Braces and payload rails have to be fixed to a drone's round legs, 30 mm in diameter with a 1 mm wall, at twelve places on each aircraft, or 1,440 a year. Every brace ends in a flat eye 6 mm thick with a 4.5 mm hole, whose centre lies 27 mm from the leg's axis. The eye reaches 6 mm past the hole towards the leg; on the other side the brace thickens 11 mm or more from the hole. Eight of the eyes meet the leg 22° off square, the others squarely. The worst landing pulls with about 800 N along a brace. The joint must not slide along the leg, and a dealer must be able to take the brace off.

I use a ring round the leg with two ears that hold the eye between them. One shape then serves square and slanting braces, because the eye can turn about its bolt.

The ring is 36 mm outside, bored 30.3 mm for a bond line, and 14 mm wide. Bond and one rivet keep it from sliding. With 800 N shared by its two sides, the one with the rivet's hole sees 400 / 30 = 13 MPa of tension. It is bent as well, since each ear pulls 11.5 mm nearer to the middle than the ring's wall lies. The bolt holds the ears flat on the eye, so wall and ear share that moment: 400 x 11.5 / 2 = 2,300 N mm on 10.7 x 2.85² / 6 = 14.5 mm³, or 159 MPa. Together that is 172 MPa, without any help from the leg or the bond, and 6061-T6 yields at 240 MPa or more.

The ears are 4 mm thick and 6.2 mm apart, so an M4 bolt closes them onto the 6 mm eye. They end 6 mm beyond the bolt. At 22° their corner then reaches 8.2 mm along the brace, short of its shoulder at 11 mm.

It is milled from 6061-T6: profile, bore and slit from one side, then faced from behind. Bolt and rivet holes are drilled in a jig. It is anodised.

The part in build123d (millimetres):

```python
"""Leg clamp."""

from build123d import *

TUBE_PLAY = 0.3  # bond line round a tube, on the diameter; it takes up the scatter of drawn tube
CLEAR = {3: 3.4, 4: 4.5, 5: 5.5}  # clearance holes
RIVET_HOLE = 3.3
LEG_D = 30
RING_D, RING_W, EAR_AT, EAR_T, EAR_TIP, EAR_GAP = 36, 14, 27, 4, 6, 6.2  # leg clamps: a rivet sets each on its leg, where it is bonded; their bolts pinch the braces' eyes
BASE = (Align.CENTER, Align.CENTER, Align.MIN)


def across(x, y, z, direction):
    """A place whose z points along the direction."""
    return Plane((x, y, z), z_dir=direction).location


def leg_clamp_plan():
    with BuildSketch() as plan:
        Circle(RING_D / 2)
        Rectangle(EAR_AT + EAR_TIP, EAR_GAP + 2 * EAR_T, align=(Align.MAX, Align.CENTER))
        fillet(plan.vertices().filter_by(lambda v: -RING_D / 2 < v.X < 0), 3.5)
    return plan.sketch


plan = leg_clamp_plan()
with BuildPart() as clamp:
    with BuildSketch():
        add(plan)
        Circle((LEG_D + TUBE_PLAY) / 2, mode=Mode.SUBTRACT)
        Rectangle(EAR_AT + EAR_TIP, EAR_GAP, align=(Align.MAX, Align.CENTER), mode=Mode.SUBTRACT)
    extrude(amount=RING_W / 2, both=True)
    with Locations(across(-EAR_AT, 0, 0, (0, 1, 0))):
        Cylinder(CLEAR[4] / 2, RING_D, mode=Mode.SUBTRACT)
    with Locations(across(0, 0, 0, (0, 1, 0))):
        Cylinder(RIVET_HOLE / 2, RING_D, align=BASE, mode=Mode.SUBTRACT)

result = clamp.part
```
